- Closes the head or foot of a single storage bed and holds rails and storage boxes together. 10,000 a year.
- Datum: floor and the bed's centre line. All neighbours meet the inner face.
- Two rails, 18 mm thick, outer faces at ±470, from 330 to 500 high. Their end holes lie at ±459.5: cam bolts at heights 396 and 460, dowels at 364 and 428.
- Storage top and bottom, with end holes at heights 267.5 and 15.5: cam bolts at ±352, dowels at ±128 and ±384.
- Two strips, each with one end dowel at ±421, height 305.
- Bought fittings: bolts with 11 mm of thread for a 5 mm hole; dowels 8 x 30, 20 mm of which sits in the neighbour; screw-on glides 5 mm high.
- Load: up to 1100 N from someone sitting anywhere on the upper edge, with 1.5 times in reserve.
- Hard floor, wiped wet. The outer face must show no fixings.

Everything joins this panel from inside and nothing may show outside, so every hole in its face is blind.

It is one rectangle of 18 mm faced particleboard, sawn, banded and bored from the inner face and the lower edge. The core is 938 x 493 mm. A 1 mm band on all four edges brings it to 940 mm wide, flush with the rails, and to a height of 5 to 500 mm on its glides. The band along the foot keeps mop water out of the core.

Eight bolt holes are 5 mm across and 13 mm deep: room for 11 mm of thread, with 5 mm of board left. Fourteen dowel holes are 8 mm across and 11 mm deep. They take the 10 mm that stands out of each neighbour and leave 7 mm.

Two pilot holes in the lower edge, at ±400, take the glides' screws. They sit far apart, so the panel stands steadily and a corner load lands close to a glide.

CAD program (FreeCAD, mm):

```python
"""End panel, lying flat: y is the height above the floor, and the inner face is at z = 0."""

import FreeCAD as App
import Part
from FreeCAD import Vector

WIDTH = 940
HEIGHT = 500
BOARD, BAND = 18, 1  # a board is cut smaller by the band on each edge that shows
GLIDE_H = 5  # under the end panels
INSIDE_W = WIDTH - 2 * BOARD
END_H = HEIGHT - GLIDE_H - 2 * BAND
END_Z = (HEIGHT + GLIDE_H) / 2
FLOOR_Z, TOP_Z = 23, 275  # upper faces of bottom and top
RECESS = 40  # from a rail's outer face in to the strip
STRIP_H = 60  # the strips stand on the storage top
STRIP_X = WIDTH / 2 - RECESS - BOARD / 2
STRIP_Z = TOP_Z + STRIP_H / 2
DOWEL_D = 8
FACE_DEPTH = 11
CAM_AXIS = 7.5
BOLT_PILOT = 5
BOLT_DEPTH = 13
PILOT_IN_FACE = 14.5
SMALL_PILOT = 2.5
RAIL_CAM_Z, RAIL_DOWEL_Z = (396, 460), (364, 428)
SHELF_CAM_AT, SHELF_DOWEL_AT = (352,), (128, 384)
END_GLIDE_AT = (400,)


def both(*sizes, about=0):
    return sorted({about + side * size for size in sizes for side in (-1, 1)})


def spots(xs, ys):
    return [(x, y) for x in xs for y in ys]


def end_joints(rail_zs, shelf_at):
    """Where rails, top and bottom meet an end panel, whose origin lies on the floor."""
    return spots(both(INSIDE_W / 2 + CAM_AXIS), rail_zs) + spots(both(*shelf_at), [FLOOR_Z - CAM_AXIS, TOP_Z - CAM_AXIS])


END_BOLTS = end_joints(RAIL_CAM_Z, SHELF_CAM_AT)
END_DOWELS = end_joints(RAIL_DOWEL_Z, SHELF_DOWEL_AT) + spots(both(STRIP_X), [STRIP_Z])
END_GLIDES = both(*END_GLIDE_AT)

panel = Part.makeBox(
    WIDTH - 2 * BAND, END_H, BOARD, Vector(BAND - WIDTH / 2, END_Z - END_H / 2, -BOARD)
)

down = Vector(0, 0, -1)
holes = [Part.makeCylinder(BOLT_PILOT / 2, BOLT_DEPTH, Vector(x, y, 0), down) for x, y in END_BOLTS]
holes += [Part.makeCylinder(DOWEL_D / 2, FACE_DEPTH, Vector(x, y, 0), down) for x, y in END_DOWELS]
holes += [
    Part.makeCylinder(SMALL_PILOT / 2, PILOT_IN_FACE, Vector(x, GLIDE_H, -BOARD / 2), Vector(0, 1, 0))
    for x in END_GLIDES
]

result = panel.cut(holes)
Part.show(result)
```
